- Seals a cable outlet to the flat on a motor's encoder cover, to IP65.
- Datum: the cable hole's axis. The hole is 6 mm, lined by a bush whose rim is 6.7 mm across and stands 0.6 mm up from the flat.
- Outlet: a block 18 × 15 mm, hollow inside to 14.4 × 11.4 mm, with a rounded ear 7 mm wide at each end. M2.5 screws go through the ears, 11.5 mm from the datum.
- The flat is 17 mm long, from 8 mm before the datum to 9 mm behind it, and 40 mm wide or more. On one cover a screw pocket cuts away a rear corner of it, from 13.5 mm aside and 2 mm behind the datum.
- The outlet is to stand 0.8 mm off the flat when screwed down.
- Oil mist and coolant splash.
- 20,000 a year.

Oil and coolant point to NBR. A flat shape at 20,000 a year is die-cut from 1 mm sheet; tightened to 0.8 mm, it is squeezed by a fifth.

The outline is 30 × 15 mm, as long as the outlet over its ears. The corner radius of 5 mm begins outside the 18 mm block, so the block's whole rim has rubber under it. The narrowest sealing land is the block's own wall, 1.8 mm along the long sides.

The middle hole is 8 mm. It clears the bush's rim, which would otherwise lift the rubber.

The screws lie outside the sealed rim, and thread locker seals their threads, so they need no closed hole. Each gets a 3.1 mm slot that runs out through the end. A closed hole would leave a strip under 2 mm wide that seals nothing. The rubber still reaches under the ears on both sides of the screw, so they do not tip.

The part in build123d (millimetres):

```python
"""Outlet gasket."""

from functools import cache
from build123d import *

GASKET = 1
OUTLET_LONG = 15
OUTLET_SCREW_X = 11.5
OUTLET_EAR = 7


def side_slots(x, wide):
    """A round-ended slot from each of two screws outward."""
    with BuildSketch() as slots:
        with Locations((-x - 4, 0), (x + 4, 0)):
            SlotCenterToCenter(8, wide)
    return slots.sketch


def outlet_gasket_outline():
    with BuildSketch() as outline:
        RectangleRounded(2 * OUTLET_SCREW_X + OUTLET_EAR, OUTLET_LONG, 5)
        Circle(4, mode=Mode.SUBTRACT)
        add(side_slots(OUTLET_SCREW_X, 3.1), mode=Mode.SUBTRACT)
    return outline.sketch


@cache
def make_outlet_gasket():
    with BuildPart() as gasket:
        extrude(outlet_gasket_outline(), GASKET)
    return gasket.part


result = make_outlet_gasket()
```
